A machining-centre tool holder grips cutters in an ER16 collet. We need 6,000 a year of the nut that presses the collet into its seat and draws it out again. Distances are in mm from the holder's end face, forward positive.

- Holder: M22x1.5 thread, full from -1.2 to -10.2; a 28 mm shoulder at -15.2.
- Collet at nominal size: head 17 across, with a 30 degree a side cone in front of its edge at 6.3; behind the edge a groove 2.7 wide, 13.8 across.
- The collet snaps in by hand; its head can spring closed by 0.5.
- Closing moves the collet back 3.6 and the nut 4.4.
- Front face at 10.3 +/-0.5 with a nominal collet.
- A 10 mm shank passes through.
- 25 mm spanner, 55 N m; thrust 16 kN, side force 1,000 N.
- 32 across at most.
- 8,000 rpm, unbalance up to 1.5 g mm.
- Coolant and chips.

The hard part is a lip that lets the collet in by hand yet pulls it out when wedged. I bore it 16.65, 1 mm off centre. A 17 head closes by 0.35 to pass, and the high side then overlaps it by 1.2. A 0.3 lead-in helps it through.

The nut is turned from 42CrMo4 bar, with lip and flats milled. After hardening and blackening, thread and 30 degree cone are ground in one holding so that the cone runs true. A relief 3 wide and 22.4 across gives the thread wheel room.

At 19 long, the nut has 7.4 of thread engaged with a nominal collet, and stays 2 clear of the shoulder with the collet fully closed.

The flats are 24.9 across, which leaves 1.2 of wall over the relief. That ring has 141 mm², so 16 kN gives 113 MPa. The flats sit 0.06 off centre to cancel the lip's 2 g mm.

The model, in CadQuery:

```python
"""Nut. z = 0 is its front face, 10.3 in front of the holder's end face with a nominal collet; +z points forward."""

from math import radians, tan
import cadquery as cq

TAN30 = tan(radians(30))
THREAD_D = 22
RELIEF_W = 3
NUT_D, NUT_L, NUT_FACE_D, NUT_CHAMFER, MOUTH_D = 28, 19, 21.5, 0.6, 13
NUT_AF, FLATS, FLAT_L = 24.9, 6, 9.5
NUT_BEVEL, RUN_OUT = (NUT_D - NUT_FACE_D) / 2 * TAN30, (NUT_D - NUT_AF) / 2
CONE_D = 12.4  # 30 degree cone for the collet's head, where it would meet the face
RECESS_D, CONE_DEPTH, LIP_FRONT, LIP_BACK = 18, 3, 4.3, 5.5
LIP_D, LIP_OFFSET, LIP_CHAMFER = 16.65, 1, 0.3  # off-centre lip that catches the collet's groove
FLATS_OFFSET = 0.06  # uneven flats balance the lip
NUT_RELIEF_D, NUT_RELIEF_R, RELIEF_BACK = 22.4, 0.5, LIP_BACK + RELIEF_W
MOUTH_L, CONE_BACK_D = (MOUTH_D - CONE_D) / 2 / TAN30, CONE_D + 2 * CONE_DEPTH * TAN30


def half_section(*points):
    """A turned outline through (diameter, z) points."""
    return cq.Workplane("XZ").polyline([(d / 2, z) for d, z in points]).close()


nut = (
    half_section((MOUTH_D, 0), (NUT_FACE_D, 0), (NUT_D, -NUT_BEVEL),
                 (NUT_D, -NUT_L + NUT_CHAMFER), (NUT_D - 2 * NUT_CHAMFER, -NUT_L),
                 (NUT_RELIEF_D, -NUT_L), (THREAD_D, -NUT_L + (NUT_RELIEF_D - THREAD_D) / 2),
                 (THREAD_D, -RELIEF_BACK), (NUT_RELIEF_D, -RELIEF_BACK), (NUT_RELIEF_D, -LIP_BACK),
                 (MOUTH_D, -LIP_BACK), (MOUTH_D, -LIP_FRONT), (RECESS_D, -LIP_FRONT),
                 (RECESS_D, -CONE_DEPTH), (CONE_BACK_D, -CONE_DEPTH), (MOUTH_D, -MOUTH_L))
    .revolve(360, (0, 0, 0), (0, 1, 0))
    .edges("%CIRCLE")
    .filter(lambda e: abs(e.radius() - NUT_RELIEF_D / 2) < 1e-3 and abs(e.Center().z + LIP_BACK) < 1e-3)
    .fillet(NUT_RELIEF_R)
)

# Off-centre bore of the lip, with a lead-in for the collet's head
lip_back = cq.Workplane(cq.Plane((0, 0, -LIP_BACK), (1, 0, 0), (0, 0, -1)))
nut = (
    nut.copyWorkplane(lip_back)
    .pushPoints([(LIP_OFFSET, 0)])
    .cskHole(LIP_D, LIP_D + 2 * LIP_CHAMFER, 90, LIP_BACK - LIP_FRONT)
)

# Flats for a 25 spanner, running out at 45 degrees
flat = half_section(
    (NUT_AF, 0), (NUT_AF, -FLAT_L), (NUT_AF + 4 * RUN_OUT, -FLAT_L - 2 * RUN_OUT), (NUT_AF + 4 * RUN_OUT, 0)
).extrude(NUT_D / 4, both=True)
for i in range(FLATS):
    nut = nut.cut(flat.rotate((0, 0, 0), (0, 0, 1), i * 360 / FLATS).translate((FLATS_OFFSET, 0, 0)))

result = nut
```
